- Gives the foot of a generator's sheet cover a threaded seat on a mower's deck.
- It lies on top of a 50.8 mm square tube with a 3.2 mm wall. Datum: the tube's rear face and the machine's centre line.
- Cover: two M6 × 10 screws through a 1.9 mm foot, 10.8 mm forward of the datum face, at 32 and 148 mm left of centre. The tube has 8 mm holes under them.
- A hood rises at the tube's front face and needs room for its weld.
- A bearing bracket stands on the tube 252 mm right of centre.
- Load: a cover of under 1 kg, shaken by the engine. The screws come out for service.
- Outdoors. 300 a year.

Tapped straight into the tube, an M6 screw would hold on about three threads, too few for a cover that shakes and comes off for service. A welded plate of 6.35 mm S235 doubles that to a full diameter, and needs no nuts inside a closed tube.

The screws reach 8.1 mm below the cover's foot, so their tips pass through the plate into the clearance holes in the tube.

The plate is a laser-cut strip of 460 × 45 mm. It overhangs the tube's rear face by 4 mm and ends 10 mm short of the hood, which leaves room for the hood's weld. Its right end stops 22 mm from the bearing bracket. It is much longer than the cover and runs equally far each side of centre. The two threaded holes are 15 mm from its rear edge, and the corners have 3 mm radii.

The model, in build123d:

```python
"""Platform. x runs to the right from the machine's centre line, y forward with the tube's rear face at 1007.2, and z up from the tube's top."""

from build123d import *

T6 = 6.35
COVER_SCREWS = [(-148, 1018), (-32, 1018)]


def outline(points, plane=Plane.XY):
    """A closed outline through (u, v) or (u, v, corner radius)."""
    with BuildSketch(plane) as sketch:
        Polygon(*[p[:2] for p in points], align=None)
        for u, v, radius in (p for p in points if len(p) > 2 and p[2]):
            fillet(sketch.vertices().sort_by_distance((u, v, 0))[0], radius)
    return sketch.sketch


def holes(d, places):
    with Locations(*places):
        Circle(d / 2, mode=Mode.SUBTRACT)


with BuildPart() as platform:
    with BuildSketch():
        add(outline([(-230, 1003, 3), (230, 1003, 3), (230, 1048, 3), (-230, 1048, 3)]))
        holes(6, COVER_SCREWS)
    extrude(amount=T6)

result = platform.part
```
